Job: the first pinion of a small servo, fixed on the motor shaft. It runs at up to 31,000 rpm and carries 12 mN·m at stall.

The shaft is 1.5 mm across. Its last 1.6 mm have a flat, 0.6 mm from the axis. From the foot of that flat, the wheel it drives lies at 0.2 to 1.2 mm. The wheel is bronze and has 42 teeth of module 0.3, 20°, shifted −0.4 and thinned by 0.04 mm. The centre distance is 7.65 mm, the ratio 42:9 and the total backlash 0.05 mm.

Motor and pinion go in together through a hole that narrows to 3.9 mm and ends 2.0 mm above the foot of the flat. The mesh is greased. There is no room for a screw or a clip. 5,000 a year.

Nine teeth of module 0.3, shifted +0.4, match the wheel. They come to 3.54 mm across the tips, so the pinion passes the 3.9 mm hole with 0.18 mm to spare all round. It is 1.6 mm long, the length of the flat, and covers the wheel's face with some over at each end.

The tooth force is only 12 mN·m / 1.35 mm = 9 N. That lets me use free-cutting brass with no hardening: turned and drilled from bar, broached, then hobbed. Its flanks will wear before the others in the train, so they need a life test.

The hole repeats the flatted shaft, 0.01 mm tight on the diameter. The flat carries the torque and the light press holds the pinion on.

Only 0.35 mm of brass is left between bore and tooth roots. The lead-in is therefore a 60° cone, 1.85 mm wide at its mouth. A 90° one of the same depth would come within 0.05 mm of the roots.

The part in OpenSCAD (millimetres):

```openscad
// Motor pinion.

$fn = 96;

MODULE = 0.3;  // the finest hob
COUNT = 9;
SHIFT = 0.4;
BACKLASH = 0.01;  // the wheel, whose tips are the wider, takes most of a loose mesh's backlash
ANGLE = 20;
PITCH_D = MODULE * COUNT;
TIP_D = MODULE * (COUNT + 2 + 2 * SHIFT);
ROOT_D = MODULE * (COUNT - 2.5 + 2 * SHIFT);

MOTOR_PINION_W = 1.6;
LIGHT_PRESS = 0.01;
LEAD_IN = 0.3;
SPOT_ANGLE = 60;  // where a wall is too thin for 45 degrees, the lead-in is a steeper cone
MOTOR_SHAFT_D = 1.5;
MOTOR_FLAT = 0.6;

FLANK_STEPS = 16;
ARC_STEPS = 6;
eps = 0.01;

function polar(r, angle) = [r * cos(angle), r * sin(angle)];

function roll(a) = tan(a) * 180 / PI - a;

// One flank from root to tip, as [radius, angle from the tooth's middle].
function flank() =
    let (
        base = PITCH_D / 2 * cos(ANGLE),
        thick = MODULE * (PI / 2 + 2 * SHIFT * tan(ANGLE)) - BACKLASH,
        start = max(base, ROOT_D / 2)
    )
    [for (k = [0 : FLANK_STEPS])
        let (r = start + (TIP_D / 2 - start) * pow(k / FLANK_STEPS, 1.5))
        [r, thick / PITCH_D * 180 / PI + roll(ANGLE) - roll(acos(min(1, base / r)))]];

// The outline of a spur gear, with a tooth on +x.
module toothed() {
    side = flank();
    root = ROOT_D / 2;
    pitch = 360 / COUNT;
    wide = side[0][1];
    tip = side[FLANK_STEPS][0];
    narrow = side[FLANK_STEPS][1];

    polygon([
        for (i = [0 : COUNT - 1])
            let (middle = i * pitch)
            each concat(
                [for (k = [0 : FLANK_STEPS]) polar(side[k][0], middle - side[k][1])],
                [for (k = [1 : ARC_STEPS - 1])
                    polar(tip, middle - narrow + 2 * narrow * k / ARC_STEPS)],
                [for (k = [FLANK_STEPS : -1 : 0]) polar(side[k][0], middle + side[k][1])],
                [for (k = [0 : ARC_STEPS])
                    polar(root, middle + wide + (pitch - 2 * wide) * k / ARC_STEPS)]
            )
    ]);
}

// How wide the lead-in of a bore is at its mouth.
function mouth_d(bore, angle = 90) = bore + 2 * LEAD_IN * tan(angle / 2);

// That lead-in, from z = 0 up.
module spotted(bore, angle = 90) {
    r = mouth_d(bore, angle) / 2;
    slope = tan(angle / 2);
    translate([0, 0, -eps])
        cylinder(h = r / slope + eps, r1 = r + eps * slope, r2 = 0);
}

// The section of the motor shaft's end.
module flatted(less = 0) {
    difference() {
        circle(d = MOTOR_SHAFT_D - less);
        translate([MOTOR_FLAT, -MOTOR_SHAFT_D / 2])
            square(MOTOR_SHAFT_D);
    }
}

difference() {
    linear_extrude(MOTOR_PINION_W)
        difference() {
            toothed();
            flatted(LIGHT_PRESS);
        }
    spotted(MOTOR_SHAFT_D, SPOT_ANGLE);
}
```
